Two posts join the upper and lower frame plates of a syringe pump, and each carries a guide rail. Datum: mid-length, on the rail's centre line; x is outboard.

- Plate faces are 151 mm apart. Each has a pocket 2 mm deep, 16.1 mm wide about x = 0 and 12.2 mm front to rear, with 1.6 mm corners. The rear wall locates the post.
- An M5 screw enters each end by 8 mm, at x = 2.5 and 6 mm from that wall.
- Rail: 9 mm wide, 135 long, on the rear side, its foot 1 mm forward of the locating wall. Seven M3 screws, 20 mm apart and centred, enter by 7 mm.
- At a stall, two blocks 43 mm apart push and pull the rail with 880 N each, no nearer than 23 mm to a plate. The post is also pulled lengthwise with 1,000 N.
- Interior, in front of the splash shield, where stray drips can come in through the front wall's slots; 300 a year.

The rail must end up parallel to its partner without shimming. The post is therefore a milled 6061 bar, 16 × 12 × 155 mm, whose rail channel is cut in the same set-up as the face that meets the locating walls. The channel is 9.05 mm wide and 1 mm deep over the full length, so it also sets the rail sideways.

The blocks' couple gives 880 × 43/151 = 251 N at each end, and 251 × 84 = 21 N m at the inner block. The nearest rail screw hole sees 19 N m on a section modulus of about 250 mm³, so bending is 76 MPa. The lengthwise pull and its 2.5 mm offset bring the total to about 90 MPa, against a yield near 275.

Chamfers of 1.5 mm on the long edges clear the pockets' round corners. The M3 holes are tapped right through. The M5 threads are 9.5 mm deep.

The model, in CadQuery:

```python
"""Guide post. Ties the two plates together and carries a rail in its channel. Y runs along it, Z toward the rail."""

import cadquery as cq

PITCH = {3: 0.5, 4: 0.7, 5: 0.8, 6.35: 25.4 / 28, 8: 1.25, 12: 0.75}
TAP_DRILL = {3: 2.5, 4: 3.3, 5: 4.2, 6.35: 5.5, 12: 11.2}
LOWER_Z, UPPER_Z = 75, 237  # the two levels of the frame
TRACK_W = 9
TRACK_SCREWS = [20 * k for k in range(-3, 4)]
POST_W = 16
POST_T = 12
POST_EDGE = 1.5
POST_SUNK = 2
POST_SCREW_OUT = 2.5
POST_THREAD = 9.5
CHANNEL_W, CHANNEL_DEPTH = TRACK_W + 0.05, 1
LOWER_T = 12
UPPER_T = 10
LOWER_TOP = LOWER_Z + LOWER_T / 2
UPPER_BOTTOM = UPPER_Z - UPPER_T / 2
POST_L = UPPER_BOTTOM - LOWER_TOP + 2 * POST_SUNK


def drilled(plane, d, depth):
    return plane.circle(d / 2).extrude(-depth)


def drill_depth(size, thread):
    return round(thread + 3 * PITCH[size], 1)


def tapped(plane, size, thread):
    return drilled(plane, size, thread).union(
        drilled(cq.Workplane(plane.plane), TAP_DRILL[size], drill_depth(size, thread))
    )


top = cq.Workplane("XY", origin=(0, 0, POST_T / 2))
near = cq.Workplane("XZ", origin=(POST_SCREW_OUT, -POST_L / 2, 0))

channel = top.rect(CHANNEL_W, POST_L).extrude(-CHANNEL_DEPTH)
track_holes = drilled(top.pushPoints([(0, v) for v in TRACK_SCREWS]), 3, POST_T)
end_hole = tapped(near, 5, POST_THREAD)

post = (
    cq.Workplane("XY")
    .box(POST_W, POST_L, POST_T)
    .edges("|Y")
    .chamfer(POST_EDGE)
    .cut(channel)
    .cut(track_holes)
    .cut(end_hole)
    .cut(end_hole.mirror("XZ"))
)

result = post
```
